A clear acrylic frame presses cloth flat in a pattern sewing machine. A narrow slider moves it up and down in the middle of its rear bar. This part joins the two and spreads the slider's force along the bar.

Datum: the middle of the rear edge of the frame's window, y to the rear. The frame is 510 mm wide and 10 mm thick, and its rear bar ends at y = 47. It has holes for M4 screws from below at x = ±60, ±140 and ±220, y = 24. The slider's foot is 60 mm wide and has holes for M4 screws from above at x = ±24, y = 31 and 47.

Don't cover the window. Fixed guides stand at y = 59. The slider presses with about 230 N; at worst the frame's two side bars, 234 mm from the middle, take all of it. The part rides on both feed axes at up to 68 m/s². 300 a year.

The part works as a flat spring-like beam: 115 N at each side, 204 mm outside the slider's foot. It should be light, as both axes carry it.

A 5 mm aluminium strip, 510 x 55 mm, is laser-cut, drilled, tapped and anodised. It weighs about 0.37 kg; steel of the same size would be 1.1 kg. If it carried everything alone, 115 × 204 = 23,500 N·mm on 229 mm³ would give 102 MPa, well below yield. It does flex with the frame, so the acrylic bar under it shares the load.

The strip runs from y = 2 to 57. That leaves 2 mm to the window and 2 mm to the guides.

All ten holes are M4 threads right through, seven turns deep: six for the frame's screws from below and four for the slider's from above. No nuts are needed. The rear corners have 40 mm radii, so no sharp corner travels with the frame.

The model, in CadQuery:

```python
"""Frame holder. The brief's datum lies at x = 0, y = 129 here, and the strip's underside at z = 48.8."""

import math
import cadquery as cq

CLAMP_LIFT = 32
GUIDE_PLATE_Y = (208, 220)
FEED_T = 1.2
FEED_Z = 0.3
FRAME_HALF = 255
FRAME_T = 10
FRAME_Y = (-182, 176)
HOLDER_T = 5
HOLDER_Y = (131, 186)
CLAMP_TILT = 0.75  # degrees that slider and frame lean forward in the machine, so that the frame's front bar lands first; the strip is drawn level, and this only sets its height
FRAME_Z = FEED_Z + FEED_T + CLAMP_LIFT + (GUIDE_PLATE_Y[1] - FRAME_Y[0]) * math.tan(math.radians(CLAMP_TILT))
FRAME_SCREWS = [(x, 153) for x in (-220, -140, -60, 60, 140, 220)]
HOLDER_SCREWS = [(x, y) for x in (-24, 24) for y in (160, 176)]

top = FRAME_Z + FRAME_T
holder = (
    cq.Workplane("XY", origin=(0, HOLDER_Y[0], top))
    .box(2 * FRAME_HALF, HOLDER_Y[1] - HOLDER_Y[0], HOLDER_T, centered=(True, False, False))
    .edges("|Z and <Y").fillet(3)
    .edges("|Z and >Y").fillet(40)
    .faces(">Z").workplane(origin=(0, 0, 0))
    .pushPoints(FRAME_SCREWS + HOLDER_SCREWS)
    .hole(4)  # tap: the diameter is the thread
)

result = holder
```
